- Front cross-piece of a free-standing prop under the wing of an inflatable display. It stops the prop falling sideways and helps carry the wing.
- Datum: the floor, on the prop's centre plane.
- It crosses an upright sheet 4 mm thick that stands on that plane. The sheet has a slot 4.5 mm wide, open at the top and ending 240 mm above the floor. The two are glued together where they cross.
- A saddle plate 150 mm wide lies on top. It slopes 5° down to the rear, and its underside is about 512 mm above the floor at this part's rear face.
- A visitor leaning on the wing gives 250 N. In the worst case all of it comes down here, anywhere across the saddle's width.
- The prop should hardly be seen.
- The maker cuts flat sheet. 20 a year.

To be hardly seen, the leg is clear acrylic, laser-cut from the same 4 mm sheet thickness as the upright.

It is 180 mm wide with 6 mm corners, so its flat foot measures 168 mm. The saddle is 150 mm wide, so a load at its very edge still falls inside the foot.

Alone, a sheet 180 × 4 mm and 512 mm high buckles at π² × 3,000 × 960 / 512² = 108 N, less than the 250 N load. Crossing the upright, and gluing the two together, cures this. A slot 4.5 mm wide runs 240 mm up from the foot, and the leg drops into the upright's slot until the two interlock. Above 240 mm the upright's slot holds the leg. Below, without glue, each half would be a loose strip that buckles at π² × 3,000 × 468 / 240² = 241 N, too little for a load on one side. So both halves are glued to the upright's faces over the full 240 mm, with clear acrylic cement that fills the slot's play. Held along its middle, each 88 mm half acts as a plate with one free edge, and under an even load the leg buckles at about 1,800 N. A load at one edge of the saddle buckles it sooner and should be tested.

The top is cut square at the saddle's height over the rear face, so the sloping saddle rests on that edge.

The part in CadQuery (millimetres):

```python
"""Prop front leg, drawn flat: X runs across from the prop's centre plane, Y up from the floor, Z from the front face to the rear face."""

from math import cos, radians, tan
import cadquery as cq

ATTITUDE = 5  # nose up: it lies on its belly and the heels of its fins
ACRYLIC, SLOT_PLAY = 4, 0.5
LEG_X = 150
LEG_W = 180
HALVING_Z = 240
PROP_CORNER = 6
SADDLE_Z = 502.701  # the top of a saddle: it slopes as the wing does, and touches its underside


def under_saddle(x):
    return SADDLE_Z - ACRYLIC / cos(radians(ATTITUDE)) - x * tan(radians(ATTITUDE))


x = -LEG_X

slot = cq.Workplane("XY").rect(ACRYLIC + SLOT_PLAY, 2 * HALVING_Z).extrude(ACRYLIC)

result = (
    cq.Workplane("XY")
    .box(LEG_W, under_saddle(x + ACRYLIC / 2), ACRYLIC, centered=(True, False, False))
    .edges("|Z")
    .fillet(PROP_CORNER)
    .cut(slot)
)
```
